A gauge's pointer has to be set to zero by hand at the bench and then stay there. This hub joins it to the shaft.

Datum is the pointer's front face, forward positive. The pointer is 0.3 mm thick with a 3.0 mm hole and a 5.6 mm eye. The shaft's seat is 0.915 mm across and runs from a 1.26 mm shoulder at -1.2 to a tapered end at +0.3. The hub should stop at that shoulder, which fixes the pointer's height. The window's rear face is at +1.1. Behind the pointer, two screw heads end at -0.65, 2.35 mm or more from the axis, and the dial's front face is at -1.0, with a 5.4 mm hole.

It carries only the pointer's out-of-balance weight, under 0.001 N·mm, and its inertia; the hairspring acts on the shaft itself. 3,000 a year, no adhesive on the shaft, whose pivots run dry.

The hub must be soft enough to rivet and firm enough to grip, so it is turned from nickel silver, with its bore reamed.

A 4.4 mm head, 0.7 mm high and chamfered, backs the pointer in front and leaves 0.4 mm to the window. The 3 mm shank fills the pointer's hole. Its rim alone is staked out to 3.3 mm behind the pointer, more than 1 mm from the bore, so riveting doesn't close the bore.

A 1.6 mm pipe reaches back to the shaft's shoulder at -1.2 and passes freely into the dial's hole. It lengthens the grip to about 1.25 mm. The 0.9 mm bore is 0.015 mm under the shaft. That stretches the pipe's 0.35 mm wall beyond yield, so the grip depends little on small errors in size, but the hub should be pressed on only once.

CAD program (OpenSCAD, mm):

```openscad
// Hub.

$fn = 96;

POINTER_T = 0.3;
HUB_D = 4.4;
HUB_H = 0.7;
HUB_CHAMFER = 0.3;
HUB_BORE = 0.9;
HUB_SHANK_D = 3;
HUB_STAKE_D = 3.3;  // only the shank's rim is staked, well away from the bore
HUB_STAKE_H = 0.15;
PIPE_D = 1.6;
PIPE_L = 1.2;

module hub() {
    rotate_extrude()
        polygon([
            [HUB_BORE / 2, -PIPE_L],
            [PIPE_D / 2, -PIPE_L],
            [PIPE_D / 2, -POINTER_T - HUB_STAKE_H],
            // staked over the pointer
            [HUB_STAKE_D / 2, -POINTER_T - HUB_STAKE_H],
            [HUB_STAKE_D / 2, -POINTER_T],
            [HUB_SHANK_D / 2, -POINTER_T],
            [HUB_SHANK_D / 2, 0],
            [HUB_D / 2, 0],
            [HUB_D / 2, HUB_H - HUB_CHAMFER],
            [HUB_D / 2 - HUB_CHAMFER, HUB_H],
            [HUB_BORE / 2, HUB_H]
        ]);
}

hub();
```
